- Closes a toy's battery cartridge for good. Datum: the cartridge's underside z 0, front y 0, middle x 0.
- Tray: flame-retardant ABS, rim at z 13.3, 24 x 69.7 outside, walls 1. The bay allows 14.5 in height.
- Cell: 20 wide, y 9.6 to 61.6, z 2.5 to 12.5; it must not shift back in a 1.5 m fall, a jolt of some 93 N. The foam tape that beds it on the tray's floor holds 280 N.
- Two fixed blades, 0.76 thick, at x ±6.8, enter from above and in front, as far as y 5.8.
- Protection board, with the clips for the blades on its front: y 6.2 to 7, top z 13, edges held in the tray.
- Charger board: front face y 63.8, edges held in the tray. Its USB-C socket, 8.94 x 3.26, centred at z 7, sits in a tail slot that is open to the rim. A plug pushes with up to 20 N. The charge light at z 10.3 must show.
- The tray's latch tongue hinges at y 48 and ends at y 63.5, top z 1.2; it may lift 5 degrees.
- 200,000 a year.

The lid is moulded in the tray's own flame-retardant ABS, so that the two can be welded ultrasonically: no screws, and nothing for a user to open. A plate that lay flat on the tray's rim would have no energy director to start the melt, and such a joint welds unevenly. So the plate's underside has a pointed bead 0.3 mm high and 0.6 mm wide, 0.5 mm in from its edge all round, broken only at the blade slots and the tail's tab. It melts to a film of at most 0.1 mm on the 1 mm rim.

The plate is 1 mm thick, which with the weld's film makes the cartridge at most 14.4 mm high in a 14.5 mm bay. Shallow lips, 0.7 mm deep, locate it inside the tray's walls for welding; they reach 0.4 mm in before the bead melts. Another, 12 mm wide, stands 0.1 mm behind the protection board and backs its upper edge as the blades push in. Two slots of 1.7 mm, open at the front, let the blades pass.

The rest hangs from the plate. A wall 12 mm wide stands 0.3 mm behind the cell, but it is the foam tape that holds the cell in a fall, with 280 N against 93 N. The wall alone could not: 93 N at 5.8 mm below the plate would put 93 x 5.8 / (12 x 1.2² / 6) = 187 MPa into its root, and ABS yields at about 40 MPa. The wall's lower edge is at z 2.5, or up to 2.6 with the weld's film, which is where the latch's tongue arrives after 5 to 5.4 degrees, so it also keeps the tongue from being overbent. Two ribs behind it end 0.05 mm from the charger board and back it against the plug. At the tail a tab fills the tray's slot down to the USB socket, with a 1.6 mm notch for the charge light.

The part in build123d (millimetres):

```python
"""Battery lid."""

import math
from build123d import *

DRAFT = 1
PACK_Y = -17
PACK_W = 24
PACK_L = 68.7
PACK_H = 14.3
PACK_WALL = 1
CELL_Y = 9.6
TONGUE_T = 1.2
TONGUE_Y = (48, 63.5)
BARB_Y = (58.5, 63)
LATCH_TURN = 5
PROTECT_H = 12
PROTECT_T = 0.8
PROTECT_Y = 6.2
PROTECT_Z = PACK_WALL + PROTECT_H / 2
CONTACT_X = 6.8
CONTACT_Y = -13.3
CONTACT_W = 4.2
USB_W = 8.94
USB_H = 3.26
CHARGER_Y = 63.8
CHARGE_LED_Z = 10.3
BEAD_W = 0.6
BEAD_H = 0.3


def tan(angle):
    return math.tan(math.radians(angle))


def pad(x0, x1, y0, y1, root, tip, draft=DRAFT, corner=0):
    """A drafted rib, pad or pocket along z, x0 to x1 and y0 to y1 at its root."""
    with BuildPart() as part:
        with BuildSketch(Plane(((x0 + x1) / 2, (y0 + y1) / 2, root), x_dir=(1, 0, 0), z_dir=(0, 0, tip - root))):
            if corner:
                RectangleRounded(abs(x1 - x0), abs(y1 - y0), corner)
            else:
                Rectangle(abs(x1 - x0), abs(y1 - y0))
        extrude(amount=abs(tip - root), taper=draft)
    return part.part


def pack_outline(inset, z):
    """The tray's plan at a height; it widens toward the lid."""
    less = inset + (PACK_H - PACK_WALL - z) * tan(DRAFT / 2)
    return less - PACK_W / 2, PACK_W / 2 - less, less, PACK_L + 1 - less


def blade_slots(root, tip):
    """The ways of the two blades through the pack's front and lid."""
    return [pad(s * (CONTACT_X - 0.85), s * (CONTACT_X + 0.85), -1, CONTACT_Y + CONTACT_W / 2 + 0.3 - PACK_Y, root, tip, DRAFT / 2) for s in (1, -1)]


rim = PACK_H - PACK_WALL
with BuildPart() as bead:  # energy director along the middle of the tray's rim, which it melts into
    for inset, mode in (((PACK_WALL - BEAD_W) / 2, Mode.ADD), ((PACK_WALL + BEAD_W) / 2, Mode.SUBTRACT)):
        add(pad(*pack_outline(inset, rim), rim, rim - BEAD_H, 0, 1.5 - inset), mode=mode)
    chamfer(bead.edges().group_by(Axis.Z)[0], BEAD_H - 0.02)
    add(pad(-USB_W / 2 - 0.3, USB_W / 2 + 0.3, PACK_L - 1, PACK_L + 2, rim + 1, rim - 1, 0), mode=Mode.SUBTRACT)  # broken at the tail's tab

with BuildPart() as lid:
    add(pad(*pack_outline(0, rim), rim, PACK_H, DRAFT, 1.5))
    chamfer(lid.edges().group_by(Axis.Z)[-1], 0.3)
    add(bead.part)
    add(blade_slots(PACK_H, rim - 1), mode=Mode.SUBTRACT)  # through plate and bead
    for s in (1, -1):  # lips that locate it for welding
        add(pad(s * (PACK_W / 2 - PACK_WALL - 1), s * (PACK_W / 2 - PACK_WALL - 0.1), CELL_Y, CHARGER_Y - 0.2, rim, rim - 0.7, 0))
    add(pad(-6, 6, PROTECT_Y + PROTECT_T + 0.1, PROTECT_Y + PROTECT_T + 1.1, rim, rim - 0.7, 0))
    stop = TONGUE_T + (BARB_Y[1] - TONGUE_Y[0]) * tan(LATCH_TURN)
    add(pad(-6, 6, BARB_Y[1] - 1.1, BARB_Y[1] + 0.1, rim, stop, DRAFT / 2))  # end wall behind the cell, and the latch's stop
    with GridLocations(USB_W - 2, 0, 2, 1):  # ribs that back the charger's board against the plug
        add(pad(-0.55, 0.55, BARB_Y[1] - 0.5, CHARGER_Y - 0.05, rim, PROTECT_Z - USB_H, DRAFT / 2))
    socket_top = PROTECT_Z + USB_H / 2 + 0.1
    add(pad(-USB_W / 2, USB_W / 2, PACK_L - 0.2, PACK_L + 0.95, rim, socket_top, DRAFT / 2))  # tab over the USB socket
    add(pad(-0.8, 0.8, PACK_L - 1, PACK_L + 2, socket_top, CHARGE_LED_Z + 0.8), mode=Mode.SUBTRACT)  # notch for the charge light

result = lid.part
```
